The last axis of a robot has its motor directly behind its gear unit. One part must hold both in line inside the wrist housing.

Datum: a shoulder inside the housing; distances forward, toward the tool.
- Housing: bore 115 mm, from 0 to 15 mm; twelve M4 threads on a 102 mm circle in the shoulder. The opening behind is 90 mm.
- Motor: its flange lies at −15 mm. Pilot 50 mm, 3 mm high; four M5 screws on a 70 mm circle, put in from behind.
- Gear unit: its flange, 115 mm across and 9 mm thick, seats at +32 mm and has twelve 4.5 mm holes on a 102 mm circle. Its 90 mm body reaches back 27.5 mm.
- A coupling 44 mm across turns in between.
- Torque 66 N m at peak; tilting moment up to 40 N m at rest.
- 500 a year.

Motor and gear unit are joined by a stiff coupling, so their centring bores must share one axis. That makes this a turned part, with both bores cut in one chucking.

The front bore is 90 mm and 29 mm deep, which leaves 1.5 mm behind the gear unit's body. The rear bore is 50 mm: it centres the motor and lets the 44 mm coupling turn. Between them stays an 18 mm wall, tapped right through for the motor's four M5.

Outside, a 114.9 mm body fits the housing and rests on the shoulder, and an 86 mm neck reaches back through the opening to the motor. Twelve 4.5 mm holes run the length of the body, so the gear unit's long screws clamp unit, mount and housing together. At 5 kN each their friction holds 12 × 5,000 × 0.12 × 0.051 ≈ 370 N m. 6061-T6 keeps the wrist light. Only the outside of the 17 mm that stand out of the housing is painted. The fits have 0.02 to 0.05 mm of room a side, which paint would fill, and under the clamped faces it would creep and slacken the screws; these and the threads stay bare.

The part in OpenSCAD (millimetres):

```openscad
/* J6 mount. */

$fn = 96;

CASE_SCREW_CLEAR = 4.5;
WIDE_PLAY = 0.09;  // comes off the large pilots
LEAD_IN = 0.5;

// Servo
SERVO_PILOT = 50;
SERVO_CIRCLE = 70;
SERVO_SCREW = 5;

// Strain wave gear
STRAIN_RIM = 115;
STRAIN_CIRCLE = 102;
STRAIN_BODY = 90;

MOUNT_SEAT = 68;
J6_MOTOR_X = 53;
J6_SEAT = 100;

MOUNT_FRONT = J6_SEAT - MOUNT_SEAT;
MOUNT_BACK = J6_MOTOR_X - MOUNT_SEAT;
MOUNT_FLOOR = 3;
BACK_R = 43;
RIM_R = (STRAIN_RIM - WIDE_PLAY) / 2;
PILOT_R = SERVO_PILOT / 2;
BODY_R = STRAIN_BODY / 2;

eps = 0.01;

// Places its children evenly around a circle.
module ring(circle, count, start = 0) {
    for (k = [0 : count - 1])
        rotate([0, 0, start + 360 * k / count])
            translate([circle / 2, 0, 0])
                children();
}

// The round body, with its square outer corners chamfered.
module body() {
    rotate_extrude($fn = 192)
        polygon([
            [PILOT_R + LEAD_IN, MOUNT_BACK],
            [BACK_R - LEAD_IN, MOUNT_BACK],
            [BACK_R, MOUNT_BACK + LEAD_IN],
            [BACK_R, 0],
            [RIM_R - LEAD_IN, 0],
            [RIM_R, LEAD_IN],
            [RIM_R, MOUNT_FRONT - LEAD_IN],
            [RIM_R - LEAD_IN, MOUNT_FRONT],
            [BODY_R + LEAD_IN, MOUNT_FRONT],
            [BODY_R, MOUNT_FRONT - LEAD_IN],
            [BODY_R, MOUNT_FLOOR],
            [PILOT_R + LEAD_IN, MOUNT_FLOOR],
            [PILOT_R, MOUNT_FLOOR - LEAD_IN],
            [PILOT_R, MOUNT_BACK + LEAD_IN]
        ]);
}

difference() {
    body();

    // J6 case screws: clearance holes
    ring(STRAIN_CIRCLE, 12)
        translate([0, 0, -eps])
            cylinder(d = CASE_SCREW_CLEAR, h = MOUNT_FRONT + 2 * eps);

    // J6 motor screws: tapped holes
    ring(SERVO_CIRCLE, 4, 45)
        translate([0, 0, MOUNT_BACK - eps])
            cylinder(d = SERVO_SCREW, h = MOUNT_FLOOR - MOUNT_BACK + 2 * eps);
}
```
